Design the seat for a satellite receiver on top of a drone's mast. The receiver is a flat disc, 66 across and 49 g. It is held by a ring of foam tape, 42 outside, 30 inside and 2 thick, which needs a flat face under all of it. Its lead, 3 mm thick, leaves its underside inside that ring, 11.5 from the receiver's centre, and has to get down to the mast.

The mast is an upright carbon rod, 4 outside, and may end level with the flat face. It can be bonded. Jolts reach 3 g in any direction, and it stands out in the weather. Keep it light, since it sits 170 above the deck. We make 150 a year.

Weight matters at the top of a mast, so the seat is a disc only 1.5 thick, turned in 6061-T6. It is 44 across, which carries the whole 42 tape ring with 1 mm to spare.

The rod needs more than 1.5 mm of bond. A hub below the disc makes the 4.1 bore 10 long. The hub is 16 across under the disc and tapers to 7, so little metal is spent on it.

The lead drops through a 5 mm hole, 11.5 from the axis. That places it between the hub and the tape, with 1 mm on each side, so it touches neither adhesive nor rod.

Turning, boring and parting off take one chucking. The lead's hole is then drilled in a jig.

The part in build123d (millimetres):

```python
"""Mast head. Bonded on the mast's rod; the receiver sits on its top, at Z = 0."""

from build123d import *

MAST_D = 4
MAST_HEAD_D = 44
MAST_HEAD = (1.5, 10)
MAST_BORE = MAST_D + 0.1
MAST_LEAD_X = 11.5
MAST_LEAD_D = 5
BASE = (Align.CENTER, Align.CENTER, Align.MIN)
DOWN = (0, 0, -1)


def drilled(at, way, d, depth):
    with Locations(Plane(at, z_dir=way)):
        Cylinder(d / 2, depth, align=BASE, mode=Mode.SUBTRACT)


def outline(points):
    """A polygon through the points, whichever way round they run."""
    area = sum(a[0] * b[1] - b[0] * a[1] for a, b in zip(points, [*points[1:], points[0]]))
    Polygon(*(points if area > 0 else points[::-1]), align=None)


def revolved(profile):
    """A body of revolution about Z from (radius, height) points."""
    with BuildPart() as body:
        with BuildSketch(Plane.XZ):
            outline(profile)
        revolve(axis=Axis.Z)
    return body.part


MAST_HEAD_PROFILE = [(3.5, -MAST_HEAD[1]), (8, -MAST_HEAD[0] - 1.5), (8, -MAST_HEAD[0]), (MAST_HEAD_D / 2, -MAST_HEAD[0])]

with BuildPart() as head:
    add(revolved([(0, -MAST_HEAD[1]), *MAST_HEAD_PROFILE, (MAST_HEAD_D / 2, 0), (0, 0)]))
    drilled((0, 0, 0), DOWN, MAST_BORE, MAST_HEAD[1])
    drilled((MAST_LEAD_X, 0, 0), DOWN, MAST_LEAD_D, MAST_HEAD[0])

result = head.part
```
